A long pinion on a wrist motor needs a bearing near its teeth. Design what holds that bearing's outer ring. Distances run forward from the rear face of the motor plate.

- Motor: stands 8 mm behind the plate, with a pilot 70 mm across and 3 high, and four M5 screws on a 90 circle that reach the plate.
- Plate: 30 thick, with a 70 mm bore 4 deep, then a 60 mm hole.
- Bearing: 30 × 42 × 7, from 71 to 78. It must be free to move 1 mm backward.
- Pinion's hub: 29.5 mm across.
- Two wheels of 40.5 mm tip radius turn on an axis 66 mm away, at 34 to 48 and 58 to 72. A larger wheel starts at 80.

The bearing pushes sideways with up to 530 N. In grease; 200 a year.

Everything here is round and on one axis, so the part is turned from 6061 bar and drilled in a jig.

Its flange, 104 mm across and 8 thick, fills the gap between motor and plate, and the motor's own screws clamp it. A recess takes the motor's pilot and a 3 mm spigot enters the plate's bore, so motor, bearing and plate share one axis.

The tube is 58 mm outside within the plate's 60 mm hole. It must then shrink, because at 58 mm it would run into the wheels: 66 − 29 = 37, less than 40.5. From 28 mm it is 48 mm, which clears their teeth by 1.5 mm. It ends at 78, 2 mm before the larger wheel.

The bore is 38 mm. At the end a 42 mm seat, 8 mm deep, gives the bearing its 1 mm of float. Under 530 N the 48 / 38 mm tube gives by less than 0.01 mm, so aluminium is stiff enough.

The model, in CadQuery:

```python
"""J4 sleeve. z runs forward from the motor's face, which lies 8 mm behind the rear face of the motor plate."""

import cadquery as cq

CLEARANCE = 5.5  # M5
FIT = 0.04  # comes off every spigot that slides into its bore
FLOAT = 1  # a floating bearing can slide so far, for heat and the tolerances of a long shaft
LEAD = 0.5  # lead-in chamfer

MOTOR_PILOT, MOTOR_BOSS = 70, 3
RING_PCD, RING_COUNT = 90, 4
BEARING_OUTSIDE, BEARING_WIDTH = 42, 7  # 6806
MOTOR_X = 180
J4_WHEEL_X = 260
STAND_OFF = 8  # the long pinion runs in a bearing of its own, in a sleeve whose flange lies under the motor
PINION_LOW = J4_WHEEL_X - MOTOR_X + STAND_OFF
PINION_HOLE = 60
PINION_BEARING = PINION_LOW - 2 - BEARING_WIDTH

# radii and heights of the steps, outside
flange_r = (RING_PCD + 14) / 2
spigot_r, spigot_top = (MOTOR_PILOT - FIT) / 2, STAND_OFF + MOTOR_BOSS
neck_r, neck_top = (PINION_HOLE - 2) / 2, STAND_OFF + 28
tube_r, top = (BEARING_OUTSIDE + 6) / 2, PINION_BEARING + BEARING_WIDTH

# and inside
pilot_r, pilot_depth = MOTOR_PILOT / 2, MOTOR_BOSS + 1
bore_r = (BEARING_OUTSIDE - 4) / 2
seat_r, seat_z = BEARING_OUTSIDE / 2, PINION_BEARING - FLOAT

# The half section: up the outside and down the inside, with a lead-in on every outer corner.
profile = [
    (flange_r - LEAD, 0),
    (flange_r, LEAD),
    (flange_r, STAND_OFF - LEAD),
    (flange_r - LEAD, STAND_OFF),
    (spigot_r, STAND_OFF),
    (spigot_r, spigot_top - LEAD),
    (spigot_r - LEAD, spigot_top),
    (neck_r, spigot_top),
    (neck_r, neck_top - LEAD),
    (neck_r - LEAD, neck_top),
    (tube_r, neck_top),
    (tube_r, top - LEAD),
    (tube_r - LEAD, top),
    (seat_r + LEAD, top),
    (seat_r, top - LEAD),
    (seat_r, seat_z),
    (bore_r + LEAD, seat_z),
    (bore_r, seat_z - LEAD),
    (bore_r, pilot_depth + LEAD),
    (bore_r + LEAD, pilot_depth),
    (pilot_r, pilot_depth),
    (pilot_r, LEAD),
    (pilot_r + LEAD, 0),
]

sleeve = cq.Workplane("XZ").polyline(profile).close().revolve(360, (0, 0), (0, 1))

# Screw holes through the flange
holes = (
    cq.Workplane("XY", origin=(0, 0, -1))
    .polarArray(RING_PCD / 2, 180 / RING_COUNT, 360, RING_COUNT)
    .circle(CLEARANCE / 2)
    .extrude(STAND_OFF + 2)
)

result = sleeve.cut(holes)
```
